- Job: carries the slurry basin of a lapping machine on an upright post. The basin has four such supports, so 240 are needed a year.
- Datum: the machine's upright axis.
- Basin: an upright stainless hoop, 770 mm outside and 1.9 mm thick. It must stay tight, so its supports may not pierce it.
- Post: 20.6 mm in diameter, its centre at radius 410 mm. Its flat top has an M10 thread. The screw's head is 16 mm across and is turned from above.
- Load: the basin weighs about 13 kg and can hold 17 kg of water if its drain blocks, 300 N in all. Two supports may carry everything, so 150 N each, downward.
- Surroundings: splashes of alumina slurry and rinsing water, pH 8 to 10.

This is a short bracket between a thin wall and a post, and it can't be bolted to the wall. I weld it on, so it is of 304 like the basin and is passivated with it. A flat piece is enough, and laser cutting gives outline and hole in one step.

The inner edge is an arc of 385 mm radius, which lies against the hoop along the whole 36 mm width and leaves no gap to fill with weld.

The post's centre is 25 mm from the wall. With 150 N the root sees 150 × 25 / (36 × 4.76² / 6) = 28 MPa. In the wall's own 1.9 mm sheet it would be about 170 MPa, close to yield, so I use 4.76 mm plate.

The hole is 11 mm for the M10 screw, so that a welded basin can still find all four posts. It keeps 8.5 mm of metal to the outer edge, whose corners have a radius of 10 mm.

The part in build123d (millimetres):

```python
"""Basin lug."""

import math
from build123d import *

PLATE_5 = 4.76
BASIN_OUT = 385
BASIN_POST_R = 410
BASIN_LUG = (56, 36)
CLEAR = {3: 3.4, 4: 4.5, 5: 5.5, 6: 6.6, 8: 9, 10: 11, 12: 13.5}
UP = (0, 0, 1)
DOWN = (0, 0, -1)
UNDER = (Align.CENTER, Align.CENTER, Align.MAX)


def outline(points):
    """A face through (x, y) or (x, y, corner radius), looking along +z."""
    runs = []
    for before, point, after in zip([points[-1], *points], points, [*points[1:], points[0]]):
        p = Vector(*point[:2])
        if len(point) < 3:
            runs.append([p])
            continue
        a, b = (Vector(*before[:2]) - p).normalized(), (Vector(*after[:2]) - p).normalized()
        half = math.acos(a.dot(b)) / 2
        leg = point[2] / math.tan(half)
        runs.append([p + a * leg, p + (a + b).normalized() * (point[2] / math.sin(half) - point[2]), p + b * leg])
    edges = []
    for run, following in zip(runs, [*runs[1:], runs[0]]):
        if len(run) == 3:
            edges.append(Edge.make_three_point_arc(*run))
        if (following[0] - run[-1]).length > 1e-6:
            edges.append(Edge.make_line(run[-1], following[0]))
    face = Face(Wire(edges))
    return face if face.normal_at().Z > 0 else -face


def oblong(w, h, r=0, at=(0, 0, 0)):
    return Pos(*at) * outline([(x * w / 2, y * h / 2, r)[: 3 if r else 2] for x, y in ((1, -1), (1, 1), (-1, 1), (-1, -1))])


def facing(point, way):
    """The place whose +z points against way: a screw placed so goes in along way."""
    return Plane(Vector(*point), z_dir=-Vector(*way)).location


def boss(places, d, long, way=UP, mode=Mode.ADD):
    with Locations(*[facing(p, way) for p in places]):
        Cylinder(d / 2, long, align=UNDER, mode=mode)


def drill(places, d, depth, way=DOWN):
    boss(places, d, depth, way, Mode.SUBTRACT)


with BuildPart() as part:
    extrude(oblong(*BASIN_LUG, 10, (BASIN_POST_R - 14, 0)), PLATE_5)
    drill([(0, 0)], 2 * BASIN_OUT, PLATE_5, UP)
    drill([(BASIN_POST_R, 0)], CLEAR[10], PLATE_5, UP)

result = part.part
```
